- Joins a robot's forearm tube to the first wrist joint. Datum: the wrist's port face.
- Wrist port: 75 mm across with a 54 mm recess, 3 mm deep. Eight M3 hexagon screws with 7 mm washers stand in it on a 64 mm circle, at 36° steps in two groups of four. A 3 mm pin stands 2.6 mm proud on the same circle at 0°, in the gap between groups.
- Tube: 75 mm outside, bored to 70.6 mm for 23 mm, beginning 8.65 mm from the datum. Two M3 screws cross it 7 mm from its end, at 0° and 180°, in line with the pin.
- The screw heads can be reached only from the side, with a thin spanner. A ring seal then fills that gap; it is 4.15 mm high, and its lip rests on a flat face up to 76 mm across.
- Wires pass through the middle.
- Load: about 32 N m bending, 28 N m twist.
- 3,000 a year.

Once the tube is on, no tool reaches the screws from inside, so the flange has to go over heads that already stand in the port. I cut eight keyholes: the heads enter at 7.6 mm, and a 13° twist brings the 3.4 mm slots under the washers. A ninth slot meets the guide pin and ends the twist.

The rim is 2.5 mm thick. Behind it a 54 mm neck leaves the 4.15 mm gap for spanner and seal, and washer and head take 2.5 mm of that. A 76 mm collar closes the gap and gives the seal's lip its face.

The tube is bonded on a 22 mm spigot of 70.48 mm, with 0.06 mm of adhesive a side; the two cross screws hold it as well.

The screws leave gaps at 0° and 180°, so their cos² add up to 3 and their sin² to 5. At 32 N m in the worst direction, a screw beside a gap gains 32 / 0.032 × √((cos 36° / 3)² + (sin 36° / 5)²) = 294 N. The slotted rim carries all of it, so I choose 7075, turned and then milled.

The part in CadQuery (millimetres):

```python
"""Forearm flange. z is its axis and runs toward the tube; the wrist port's face lies at z = -47.15, and the guide pin at +x."""

import math
import cadquery as cq

r, port_r, out, end = 38, 37.5, 47.15, -40.5
bolt_d, flange_t, pilot_d, twist = 64, 2.5, 54, 13
port_angles = (36, 72, 108, 144, 216, 252, 288, 324)
GUIDE_D = 3
GUIDE_PLAY = 0.2
PILOT_H = 2
PILOT_PLAY = 0.1
BOND = 0.06
LEAD_IN = 0.4
CLEARANCE = 3.4
WASHER_D = 7
keyhole_d = WASHER_D + 0.6
FORE_D, FORE_WALL, FORE_COLLAR = 75, 2.5, 2
SPIGOT_L = 22
SPIGOT_WALL = 4
TUBE_SCREW_X = 7
SEAT_STOCK = 0.3  # a side, bored out of the extruded tubes where they are bonded
FORE_SEAT_R = FORE_D / 2 - FORE_WALL + SEAT_STOCK


def polar(radius, angle):
    return radius * math.cos(math.radians(angle)), radius * math.sin(math.radians(angle))


def arc_slot(start, sweep, width):
    """A round-ended slot along the bolt circle, through the rim."""
    inner, outer = (bolt_d - width) / 2, (bolt_d + width) / 2
    middle, stop = start + sweep / 2, start + sweep
    return (
        cq.Workplane("XY", origin=(0, 0, -out))
        .moveTo(*polar(inner, start))
        .threePointArc(polar(inner, middle), polar(inner, stop))
        .tangentArcPoint(polar(outer, stop), relative=False)
        .threePointArc(polar(outer, middle), polar(outer, start))
        .tangentArcPoint(polar(inner, start), relative=False)
        .close()
        .extrude(flange_t)
    )


def keyhole():
    """Each screw's head comes through the wide end, and a twist takes it along the track."""
    head = (
        cq.Workplane("XY", origin=(0, 0, -out))
        .moveTo(*polar(bolt_d / 2, twist))
        .circle(keyhole_d / 2)
        .extrude(flange_t)
    )
    return arc_slot(0, twist, CLEARANCE).union(head)


def guide_slot():
    """The twist ends where this slot's end meets the port's guide pin, which sets the joint's zero."""
    return arc_slot(math.degrees(GUIDE_PLAY / bolt_d), twist + 0.5, GUIDE_D + GUIDE_PLAY)


def forearm_flange_body():
    """Its rim couples to the wrist's port, and its spigot takes the tube; the collar between them gives the seal's lip its face."""
    spigot, collar = FORE_SEAT_R - BOND, end + FORE_COLLAR
    spigot_bore, spigot_end = spigot - SPIGOT_WALL, collar + SPIGOT_L
    bore = pilot_d / 2 - 4
    pilot_r, pilot_end = (pilot_d - PILOT_PLAY) / 2, -out - PILOT_H
    floor = collar + 2
    return (
        cq.Workplane("XZ")
        # pilot and rim
        .moveTo(bore, pilot_end + 1)
        .lineTo(bore + 1, pilot_end)
        .lineTo(pilot_r - LEAD_IN, pilot_end)
        .lineTo(pilot_r, pilot_end + LEAD_IN)
        .lineTo(pilot_r, -out)
        .lineTo(port_r - 0.3, -out)
        .lineTo(port_r, -out + 0.3)
        .lineTo(port_r, flange_t - out)
        .lineTo(pilot_d / 2, flange_t - out)
        # collar
        .lineTo(pilot_d / 2, end)
        .lineTo(r, end)
        .lineTo(r, collar - 0.3)
        .lineTo(r - 0.3, collar)
        # spigot
        .lineTo(spigot, collar)
        .lineTo(spigot, spigot_end - 0.8)
        .lineTo(spigot - 0.8, spigot_end)
        .lineTo(spigot_bore + 0.5, spigot_end)
        .lineTo(spigot_bore, spigot_end - 0.5)
        .lineTo(spigot_bore, floor + 1)
        .radiusArc((spigot_bore - 1, floor), 1)
        .lineTo(bore + 1, floor)
        .lineTo(bore, floor - 1)
        .close()
        .revolve(360, (0, 0, 0), (0, 1, 0))
    )


flange = forearm_flange_body()
for angle in port_angles:
    flange = flange.cut(keyhole().rotate((0, 0, 0), (0, 0, 1), angle))
flange = flange.cut(guide_slot())

# Two screws across the forearm tube
tube_screws = (
    cq.Workplane("YZ", origin=(0, 0, end + FORE_COLLAR + TUBE_SCREW_X))
    .circle(1.5)
    .extrude(FORE_D / 2, both=True)
)
result = flange.cut(tube_screws)
```
